Three flexible wipers on the floor roller of a robot vacuum flick dust backwards off hard floors and rugs. The roller turns at 1,000 rpm with its axis 19 mm above the floor, and the wipers should press about 1 mm into it. Each slides endways into a groove of the 22 mm core: the groove's neck is 2.0 mm wide, and below it, between radii of 7.5 and 9.4 mm, it widens to 3.8 mm. End caps 144 mm apart close the grooves. The housing's nearest walls stand 21 mm from the axis. Grit, hair and damp are normal, and 300,000 wipers are needed a year.

A wiper that bends at every turn and rests bent under a parked robot needs a rubber that springs back, so I use silicone. The section is the same from end to end, so it is extruded and cut to 144 mm, the distance between the caps.

The tip is at a radius of 20 mm. That gives the 1 mm of press on the floor and leaves 1 mm to the housing. The blade is 1.6 mm thick and stands 9 mm free of the core, so it folds over rather than lifting the roller.

At the root is a T foot, 3.4 mm wide and 1.5 mm thick. It has 0.2 mm of play each side, enough to slide in by hand, and catches 0.7 mm under each shoulder of the groove. The blade weighs under 4 g, and at 1,000 rpm it pulls outward with only about 0.5 N, so the foot needs no glue.

The model, in build123d:

```python
"""Roller blade."""

from build123d import *

DRAFT = 0.7
ROLLER_R = 20
CORE_L = 144


def outline(*corners):
    """A polygon; a third number rounds that corner."""
    points = [tuple(c[:2]) for c in corners]
    if sum(a[0] * b[1] - a[1] * b[0] for a, b in zip(points, points[1:] + points[:1])) < 0:
        points.reverse()
    with BuildSketch() as s:
        Polygon(*points, align=None)
        for c in corners:
            if len(c) > 2 and c[2]:
                fillet(s.vertices().sort_by_distance((c[0], c[1], 0))[0], c[2])
    return s.sketch


def prism(sketch, z0, z1, draft=DRAFT, on=Plane.XY):
    """The sketch, true to size at z0, drawn out to z1 and narrowing by the draft (widening, if that is negative)."""
    solids = []
    for face in sketch.faces():
        solid = Solid.extrude(Pos(0, 0, z0) * face, (0, 0, z1 - z0))
        if draft:
            sides = [f for f in solid.faces() if f.bounding_box().size.Z > abs(z1 - z0) / 2]
            solid = solid.draft(sides, Plane((0, 0, z0), z_dir=(0, 0, z1 - z0)), draft)
        solids.append(on.location * solid)
    return Part(solids)


def pad(sketch, z0, z1, draft=DRAFT, on=Plane.XY):
    add(prism(sketch, z0, z1, draft, on))


def rooted(neck, foot, bottom, shoulder, tip):
    """A radial strip with a T foot, along x."""
    return outline((bottom, -foot), (shoulder, -foot), (shoulder, -neck), (tip, -neck), (tip, neck), (shoulder, neck), (shoulder, foot), (bottom, foot))


def blade_section():
    return rooted(0.8, 1.7, 7.7, 9.2, ROLLER_R)


with BuildPart() as p:
    pad(blade_section(), -CORE_L / 2, CORE_L / 2, 0)

result = p.part
```
